On a toy hexacopter each motor's upper end stands out of the body and needs a hood that also keeps the motor down. Datum: motor axis, z = 0 on the carrier plate where the hood stands, +x toward the rotor shaft.

1. Motor: 8.5 mm can with its rim at z = 15.6. Its end face, 7.5 mm across, is sunk to 15.2.
2. Two 0.6 mm leads leave that end, run down the can's -x side and go into the arm below z = 9.
3. The body's skin surrounds the hood at z = 10 to 12 with a 14.2 mm hole. It is lowered on afterwards.
4. The plate has 1.1 mm screw holes at (-5.4, ±7.3).
5. A shaft tube, 8 mm across, stands at x = 12.6. The motor's socket, 10.8 mm across, rises round the can to z = 5.8, and a 0.9 mm web joins it to the tube up to z = 4.8. Blades pass above z = 21.5.
6. The motor gives off about 2 W at full speed. Landings push it up with 0.3 N.
7. The part is seen from outside. 300,000 a year.

The hood is a thin, coloured, lightly loaded piece, so PP by injection moulding suits it, with a 0.9 mm wall.

It stands 18.3 mm high, 3 mm under the blades, with a 2 mm round at the top. The wall leans in by 2.5°, so it measures about 13.9 mm where it passes the body's 14.2 mm hole. The side toward the rotor shaft is cut away, which clears the web between socket and tube and lets heat out.

A small post under the roof ends at z = 15.3, 0.1 mm over the motor's sunk end face. The motor can't climb out, yet the post doesn't press on it.

Two windows rise to z = 15 for air. Between them the wall starts at z = 10, which lets the leads out under the skin. All openings run down to the lower edge, so the mould needs no side core. Two 1 mm ears take the screws.

The model, in CadQuery:

```python
"""Motor cap. The origin is on the rotor shaft's axis: the motor's axis lies at x = -12.6, and the plate on which the cap stands at z = 0.2."""

import math
import cadquery as cq

DRAFT = 1
CAP_CLEAR = 1.6
CAP_BOSS_D = 3.2
MODULE = 0.4
PINION_TEETH = 9
GEAR_TEETH = 54
MOTOR_X = -MODULE * (PINION_TEETH + GEAR_TEETH) / 2
MOTOR_L = 20
MOTOR_CAP_SUNK = 0.4
MOTOR_FACE = -4.2
LOWER_BUSH_Z = -1.1
BUSH_PROUD = 0.1
PLATE_Z, PLATE_T = LOWER_BUSH_Z + BUSH_PROUD, 1.2
PLATE_TOP = PLATE_Z + PLATE_T
CAP_SCREWS = [(-18, 7.3), (-18, -7.3)]
CAP_R, CAP_TOP, CAP_T, CAP_ROUND, CAP_FRONT, CAP_DRAFT = 7.4, 18.5, 0.9, 2, 3.9, 2.5
CAP_WINDOW, CAP_WINDOW_TOP, CAP_TONGUE_Z, CAP_EAR_T = (104, 148), 15.2, 10.2, 1


def polar(radius, angle, x=0):
    return (x + radius * math.cos(math.radians(angle)), radius * math.sin(math.radians(angle)))


def post(x, d, z0, z1, draft):
    """A round post or pin at x, d across at z0, that narrows toward z1."""
    high = abs(z1 - z0)
    return cq.Workplane(obj=cq.Solid.makeCone(
        d / 2, d / 2 - high * math.tan(math.radians(draft)), high,
        cq.Vector(x, 0, z0), cq.Vector(0, 0, math.copysign(1, z1 - z0)),
    ))


def cap_notch(z1, start, end):
    """A sector of the cap's wall, cut away from below up to z1; it narrows upward."""
    def fan(z, less):
        corners = ((3, start + less), (14, start + less), (14, end - less), (3, end - less))
        return cq.Wire.makePolygon([cq.Vector(*polar(r, a, MOTOR_X), z) for r, a in corners], close=True)
    return cq.Workplane(obj=cq.Solid.makeLoft([fan(PLATE_TOP - 1, -3), fan(z1, 0)], True))


def cap_body(inset):
    body = post(MOTOR_X, 2 * (CAP_R - inset), PLATE_TOP, CAP_TOP - inset, CAP_DRAFT)
    return body.edges(">Z").fillet(CAP_ROUND - inset)


cap = cap_body(0).cut(cap_body(CAP_T))

# open toward the rotor shaft
front = MOTOR_X + CAP_FRONT
less = (CAP_TOP - PLATE_TOP + 2) * math.tan(math.radians(DRAFT))
opening = (
    cq.Workplane("XZ")
    .polyline([
        (front, CAP_TOP + 1),
        (front + less, PLATE_TOP - 1),
        (front + 10, PLATE_TOP - 1),
        (front + 10, CAP_TOP + 1),
    ])
    .close()
    .extrude(10, both=True)
)
cap = cap.cut(opening)

cap = cap.cut(cap_notch(CAP_WINDOW_TOP, *CAP_WINDOW))
cap = cap.cut(cap_notch(CAP_WINDOW_TOP, 360 - CAP_WINDOW[1], 360 - CAP_WINDOW[0]))
cap = cap.cut(cap_notch(CAP_TONGUE_Z, CAP_WINDOW[1] - 10, 370 - CAP_WINDOW[1]))  # way for the leads

# keeps the motor in its socket
cap = cap.union(post(MOTOR_X + 2, 1.8, CAP_TOP - CAP_T, MOTOR_FACE + MOTOR_L - MOTOR_CAP_SUNK + 0.1, 3))

# ears
ears = cq.Workplane("XY", origin=(0, 0, PLATE_TOP))
for (x, y), way in zip(CAP_SCREWS, (1, -1)):
    dx, dy = (MOTOR_X - x) / 2, way * 0.3
    ears = (
        ears.moveTo(x + dx, y + dy)
        .slot2D(2 * math.hypot(dx, dy) + CAP_BOSS_D + 0.4, CAP_BOSS_D + 0.4, math.degrees(math.atan2(dy, dx)))
        .extrude(CAP_EAR_T)
    )
ears = ears.moveTo(MOTOR_X, 0).circle(CAP_R - 0.1).cutBlind(CAP_EAR_T)
ears = ears.pushPoints(CAP_SCREWS).circle(CAP_CLEAR / 2).cutBlind(CAP_EAR_T)

result = cap.union(ears)
```
